- Pin on which a steel link of a stepladder's folding stay swings, at the outer side of a plastic rail.
- From the rail's outer face: a 1 mm washer, then the link, 2.66 mm thick with a 7.3 mm eye. The link is tilted 3.6° to the pin and must stay free for the ladder's life.
- The rail wall is 3 mm thick with a 5.2 mm hole, and another 1 mm washer lies behind it. Both washers are 15 mm across with a 5.3 mm bore.
- The pin must be tight in the rail, and a press can reach both ends.
- Side load from the link: 195 N, with 1.5 times that to be survived.
- Damp use. Four per ladder make 400,000 a year.

The pin must be tight in the rail and loose in the link. A plain rivet cannot do both, because driving it home would pinch the link. So it has a shoulder: 7 mm across and 3.8 mm long, which bottoms on the outer washer and leaves 1.1 mm of play for the tilted link.

Below it a 5 mm shank passes through washer, wall and washer, 5 mm in all. Its end is hollow, with a 3.5 mm bore, and is rolled over to a 7.5 mm tail. That needs far less force than heading a solid pin, which spares the plastic. The 11 mm head covers the 7.3 mm eye.

At 1.5 times load, 293 N acts about 2.9 mm from the rail face. That is 850 N·mm on a 5 mm shank, about 70 MPa.

At 400,000 a year it is cold headed from C10C, soft enough to roll over, and zinc plated.

CAD program (OpenSCAD, mm):

```openscad
// Spreader pivot. A semi-tubular rivet with an oval head, plain or with a shoulder, or a blind rivet; all as set.
//
// The origin is on the axis at the underside of the head, and z points outward: the rail's outer face is at z = -4.8.

$fn = 96;

RAIL_WALL = 3;
RIVET_D = 5;
WASHER = [5.3, 15, 1];  // bore, outside, thickness
TUBE = 0.7;

d = RIVET_D;
grip = RAIL_WALL + 2 * WASHER[2];
shoulder = 7;  // diameter and length; head and its height
length = 3.8;
head = 11;
crown = 2.2;
foot = -length - grip;
tail = 7.5 / 2;
bore = TUBE * d / 2;

// the dome is level at its top and ends a quarter of the way up the head
rise = 0.75 * crown;
dome_r = (pow(head / 2, 2) + pow(rise, 2)) / (2 * rise);
dome_angle = asin(head / 2 / dome_r);
dome_steps = 24;

roll_r = (tail - bore) / 2;
roll_steps = 48;

module profile() {
    polygon(concat(
        [for (i = [0 : dome_steps])
            let (a = dome_angle * i / dome_steps)
            [dome_r * sin(a), crown - dome_r * (1 - cos(a))]],
        [
            [head / 2, 0],
            [shoulder / 2, 0],
            [shoulder / 2, -length],
            [d / 2, -length],
            [d / 2, foot]
        ],
        [for (i = [0 : roll_steps])
            let (a = 180 * i / roll_steps)
            [bore + roll_r * (1 + cos(a)), foot - roll_r * sin(a)]],
        [[0, foot + 0.2 * d]]
    ));
}

module rivet() {
    rotate_extrude() profile();
}

rivet();
```
